Roller stubs on a mast rail sit so near its rear edge that their weld has nowhere to go. A small piece must widen the rail locally.

Measured from the rail's rear edge and the stub's height:
- rail: S355 channel with a 10 mm web; its rear flange is 40 wide, 10 thick and square to the web;
- stub: 30 mm round shoulder standing on the web's outside, centre 15 in front of the edge, so it just touches it;
- weld: 5 mm fillet all round the shoulder;
- roller load: 6.7 kN, acting 17 out from the web, up to full reversal fore and aft;
- a fixed crossbar passes 35 behind the edge;
- the web's outside must stay flush, since another rail runs 5 away.

480 pieces a year.

The roller puts 6.7 kN x 17 mm = 114 N m on the stub's weld, in both directions. A fillet that stopped at the rail's edge would start to crack there, so it has to run all round.

The pad is 20 mm S355 plate, laser-cut to 15 x 48 and welded to the rear flange. The fillet reaches 5 mm behind the edge, over a height of about 26, so both sizes leave margin for the pad's own weld. The rear corners are rounded to R12. At 15 deep it passes the crossbar with 20 to spare.

Its outer face lies in the plane of the web and is dressed flush with it before the stub goes on. With a square edge, dressing would take that seam's weld off and leave a slit under the stub's fillet, just where the roller pulls hardest. So the outer edge that meets the rail has a milled bevel of 6 mm at 45 degrees over its full 48, to be filled with weld and then dressed; that is deeper than the 3.5 mm throat of the stub's fillet. The inner edge has the same bevel, also filled, so that either face can lie outward and no pad goes on with its square edge there; 8 mm of square edge between them rests on the flange. The same steel as the rail keeps the welding simple.

The model, in build123d:

```python
"""Stub pad. Welded behind the middle rail and dressed flush with its web, it gives the stub's fillet weld a land all round."""

import math
from build123d import *

STUB_PAD = (20, 15, 48)
PAD_BEVEL = 6  # at 45 degrees; filled with weld, it outlasts the dressing


def course(corners, closed=True):
    """Lines and arcs through corners (u, v) or (u, v, radius)."""
    points, count, stations = [Vector(c[0], c[1]) for c in corners], len(corners), []
    for k, (p, c) in enumerate(zip(points, corners)):
        if len(c) < 3 or not c[2]:
            stations.append((p,))
            continue
        a, b = (points[k - 1] - p).normalized(), (points[(k + 1) % count] - p).normalized()
        half = math.acos(a.dot(b)) / 2
        leg = c[2] / math.tan(half)
        stations.append((p + a * leg, p + (a + b).normalized() * (c[2] / math.sin(half) - c[2]), p + b * leg))
    edges = []
    for here, following in zip(stations, stations[1:] + stations[:closed]):
        if len(here) == 3:
            edges.append(Edge.make_three_point_arc(*here))
        if (following[0] - here[-1]).length > 1e-6:
            edges.append(Edge.make_line(here[-1], following[0]))
    return edges


def profile(corners, plane=Plane.XY):
    """The face inside the corners, looking along the plane's normal."""
    face = Face(Wire(course(corners)))
    return plane * (face if face.normal_at().Z > 0 else -face)


t, reach, length = STUB_PAD
with BuildPart() as pad:
    extrude(profile([(0, -length / 2), (reach, -length / 2, 12), (reach, length / 2, 12), (0, length / 2)], Plane.YZ), amount=t)
    for x, inward in ((0, 1), (t, -1)):  # on both edges, so that either face can lie outward
        extrude(profile([(x, 0), (x + inward * PAD_BEVEL, 0), (x, PAD_BEVEL)]), amount=length, both=True, mode=Mode.SUBTRACT)

result = pad.part
```
